A motor's magnets sit in a ring that turns round the stator. The ring has to hold them and close their magnetic circuit. Heights are from the ledge of the rotor hub that it stands on.

- Hub: a 67 mm ledge and, above it, an aluminium rim of 64.69 mm diameter, 3.8 mm high, which must grip the ring.
- Magnets: 28 arcs of NdFeB, 5.6 mm wide and 10 mm long, with a back of 32.3 mm radius, glued in from 2.8 to 12.8 mm. Their field in the air gap is about 1.1 T.
- Outside, the housing's ribs leave a 68 mm bore.
- Torque: 2.2 N m peak, both ways, at up to 2,441 rpm.
- Some damp may get in.
- 5,000 a year.

The flux from each magnet splits and returns through the ring, so it must be soft magnetic steel; S235 tube is cheap and good enough. Bore and outside are turned in one chucking, which keeps the wall even and the rotor near balance.

The bore is 64.6 mm, to suit the magnets' backs, and sits 0.09 mm tight on the hub's rim. The outside is 67 mm, like the hub's ledge, and leaves 0.5 mm to the housing's ribs. That makes a wall of only 1.2 mm. Half a magnet's flux, 1.1 T × 2.8 × 10 mm, then crosses 1.2 × 13.2 mm, which is up to 1.9 T and close to saturation. The height of 13.2 mm helps here, as the part beside the hub's rim carries flux as well.

A 0.3 mm chamfer at the lower end of the bore starts the press. Zinc plating of 5 micrometres keeps rust off, with the fits masked.

CAD program (FreeCAD, mm):

```python
"""Rotor yoke."""

import FreeCAD as App
import Part
from FreeCAD import Vector

EDGE, LEAD_IN = 0.2, 0.3
STATOR_D = 61
AIR_GAP = 0.3
MAGNET_T = 1.5
MAGNET_BORE = STATOR_D + 2 * AIR_GAP
YOKE_BORE, YOKE_D, YOKE_H = MAGNET_BORE + 2 * MAGNET_T, 67, 13.2


def rim(shape, d, z):
    """The circular edges of diameter d at height z."""
    return [
        e for e in shape.Edges
        if isinstance(e.Curve, Part.Circle)
        and abs(e.Curve.Radius - d / 2) < 1e-4
        and abs(e.Curve.Center.z - z) < 1e-4
    ]


yoke = Part.makeCylinder(YOKE_D / 2, YOKE_H)
yoke = yoke.cut(Part.makeCylinder(YOKE_BORE / 2, YOKE_H + 2, Vector(0, 0, -1)))

yoke = yoke.makeChamfer(
    EDGE, rim(yoke, YOKE_BORE, YOKE_H) + rim(yoke, YOKE_D, YOKE_H) + rim(yoke, YOKE_D, 0)
)
yoke = yoke.makeChamfer(LEAD_IN, rim(yoke, YOKE_BORE, 0))

result = yoke
Part.show(result)
```
